On the shaft of a small gear motor sits this pinion, which drives a toy robot's axle at half the motor's speed. The shaft is 3 mm thick, 2.5 mm across its flat, and stands 10 mm out of the motor's face; the flat covers the outer 8 mm. From that same face, the heads of the mounting screws reach 3.6 mm, and the mating gear's teeth lie at 4.6 to 6.6 mm and float 0.4 mm each way. That gear is acetal, with 34 teeth of module 0.5 and 20° pressure angle, 12.85 mm from centre to centre. Stall torque is 0.045 N m. The motor's gearbox should not be pushed hard in assembly, and the pinion must stay tight in damp rooms. We need 20,000 a year.

Half of 34 makes 17 teeth, about the fewest that a 20° gear can have without undercut. I mould it in PA6, which runs quietly against acetal without grease.

It is 6 mm long and sits flush with the shaft's end. That puts its inner face 4.0 mm from the motor, clear of the screw heads, and covers the gear through all its float.

The shaft's flat carries the torque. A land at the outer end, only 1 mm long and 0.1 mm tight, keeps the pinion from sliding off. It is that tight because nylon swells in damp air, and that short to spare the gearbox. The rest of the bore fits the shaft without squeeze, and a chamfer leads it on.

At stall the tooth force is 0.045 N m / 4.25 mm = 10.6 N. Over the gear's 2 mm face this gives about 35 MPa at the root, which PA6 bears for short stalls.

CAD program (CadQuery, mm):

```python
"""Pinion. Driven by the flat of the motor's shaft, and pushed on flush with its end, which a land grips. Z starts at that end, 10 mm from the motor's face, and points toward the motor."""

from math import acos, cos, pi, radians, sin, sqrt, tan
import cadquery as cq

LEAD_IN = 0.3
MODULE, PRESSURE_ANGLE, ADDENDUM, DEDENDUM, BACKLASH = 0.5, 20, 1, 1.4, 0.15
PINION_TEETH = 17
PINION_L, PINION_GRIP = 6, 0.1
PINION_LAND = 1
SHAFT_D = 3
SHAFT_FLAT = 2.5


def involute_teeth(teeth):
    """A spur gear's outline, with a tooth on +X."""
    pitch_r, alpha = MODULE * teeth / 2, radians(PRESSURE_ANGLE)
    base_r = pitch_r * cos(alpha)
    tip_r, root_r = pitch_r + MODULE * ADDENDUM, pitch_r - MODULE * DEDENDUM
    thickness = MODULE * pi / 2 - BACKLASH / 2

    def flank(r):
        roll = acos(min(base_r / r, 1))
        return thickness / (2 * pitch_r) + tan(alpha) - alpha - tan(roll) + roll

    def polar(r, angle):
        return r * cos(angle), r * sin(angle)

    radii = [root_r + (tip_r - root_r) * k / 4 for k in range(5)]
    step = 2 * pi / teeth
    outline = cq.Workplane("XY").moveTo(*polar(root_r, -flank(root_r)))
    for middle in (k * step for k in range(teeth)):
        rising = [polar(r, middle - flank(r)) for r in radii]
        falling = [polar(r, middle + flank(r)) for r in reversed(radii)]
        outline = (
            outline.spline(rising[1:], includeCurrent=True)
            .threePointArc(polar(tip_r, middle), falling[0])
            .spline(falling[1:], includeCurrent=True)
            .threePointArc(polar(root_r, middle + step / 2), polar(root_r, middle + step - flank(root_r)))
        )
    return outline.close()


def d_section(z, grip=0):
    """The motor's shaft, with its flat toward +Y."""
    r = (SHAFT_D - grip) / 2
    flat = SHAFT_FLAT - SHAFT_D / 2 - grip / 2
    x = sqrt(r**2 - flat**2)
    return cq.Workplane("XY", origin=(0, 0, z)).moveTo(-x, flat).threePointArc((0, -r), (x, flat)).close()


bore = cq.Solid.makeLoft(
    [
        d_section(z, grip).val()
        for z, grip in ((0, PINION_GRIP), (PINION_LAND, PINION_GRIP), (PINION_LAND + LEAD_IN, 0), (PINION_L, 0))
    ],
    True,
)

pinion = (
    involute_teeth(PINION_TEETH)
    .extrude(PINION_L)
    .cut(cq.Workplane(obj=bore))
    .faces(">Z")
    .edges(cq.selectors.BoxSelector((-SHAFT_D / 2, -SHAFT_D / 2, 0), (SHAFT_D / 2, SHAFT_D / 2, 2 * PINION_L)))
    .chamfer(LEAD_IN)
)

result = pinion
```
